One gearmotor drives all the foam rollers of a robot's intake, three of them directly by belts. We need the piece on its shaft; one a year.

Datum: the motor's mounting face; depths run along the shaft.
- The shaft is 6 mm in diameter and ends at depth 22. Its last 12 mm have a flat, 2.4 mm from the axis.
- The panel that carries the motor ends at depth 6, the motor's boss at 6.5.
- Belts are round, 4 mm thick, at depths 15.9, 21.4 and 26.9. The driven pulleys run them with their centres at 15 mm radius and must turn as fast as the motor.
- The nearest driven pulley, 32 mm across, has its axis 39.4 mm away. A roller passes underneath from depth 43.

Torque is 0.59 N m lasting and 1.37 at stall. It must come off again for a new motor.

Equal speed means the same 15 mm running radius, so the grooves match those of the driven pulleys: round-bottomed, 4 mm wide, 3 mm deep in a 32 mm body. That leaves 7.4 mm to the nearest pulley. I turn it from 6061-T6 bar, 18 mm long, from depth 12.4 to 30.4.

The shaft reaches only 9.6 mm into it, and the lowest belt runs 4.9 mm beyond the shaft's end. So the 6 mm bore is reamed for a close fit.

The fixing has to bear on the flat, and the only place over the shaft is among the grooves. An M3 thread starts in the floor of the first groove. A 10 mm set screw on the flat ends at 12.4 mm radius, 0.6 below the groove's floor, and the belt runs over it untouched. A hex key reaches it once that belt is off.

CAD program (build123d, mm):

```python
"""Motor pulley. z = 0 is its end toward the motor, at depth 12.4; depth runs toward -z."""

from build123d import *

lead_in = 0.3
shaft_d = 6
pulley_d, pulley_l, belt_r, belt_d, grooves = 32, 18, 15, 4, (-3.5, -9, -14.5)
X = Vector(1, 0, 0)
BASE, TOP = (Align.CENTER, Align.CENTER, Align.MIN), (Align.CENTER, Align.CENTER, Align.MAX)
CUT = Mode.SUBTRACT


def seat(origin, z, x=None):
    """The place with this origin, z axis and x axis."""
    return Location(Plane(origin=origin, x_dir=x, z_dir=z))


def outline(corners, plane=Plane.XY):
    """A polygon; a third number rounds that corner."""
    with BuildSketch(plane) as sketch:
        Polygon(*[c[:2] for c in corners], align=None)
        for x, y, r in (c for c in corners if len(c) == 3):
            fillet(sketch.vertices().sort_by_distance((x, y, 0))[0], r)
    return sketch.sketch


def profile(corners):
    """Half of a section through the z axis, as (radius, z)."""
    return outline(corners, Plane.XZ)


def bore(d, start, end):
    """The half section of a bore along z, with a lead-in at both mouths."""
    r = d / 2
    return profile([(0, start), (r + lead_in, start), (r, start + lead_in), (r, end - lead_in), (r + lead_in, end), (0, end)])


def belt_grooves():
    with BuildSketch(Plane.XZ) as sketch:
        with Locations([(belt_r + belt_d / 2, z) for z in grooves]):
            SlotCenterToCenter(belt_d, belt_d)
    return sketch.sketch


with BuildPart() as pulley:
    Cylinder(pulley_d / 2, pulley_l, align=TOP)
    revolve(belt_grooves(), Axis.Z, mode=CUT)
    revolve(bore(shaft_d, -pulley_l, 0), Axis.Z, mode=CUT)
    with Locations(seat((0, 0, grooves[0]), X)):
        Cylinder(1.5, pulley_d, align=BASE, mode=CUT)

result = pulley.part
```
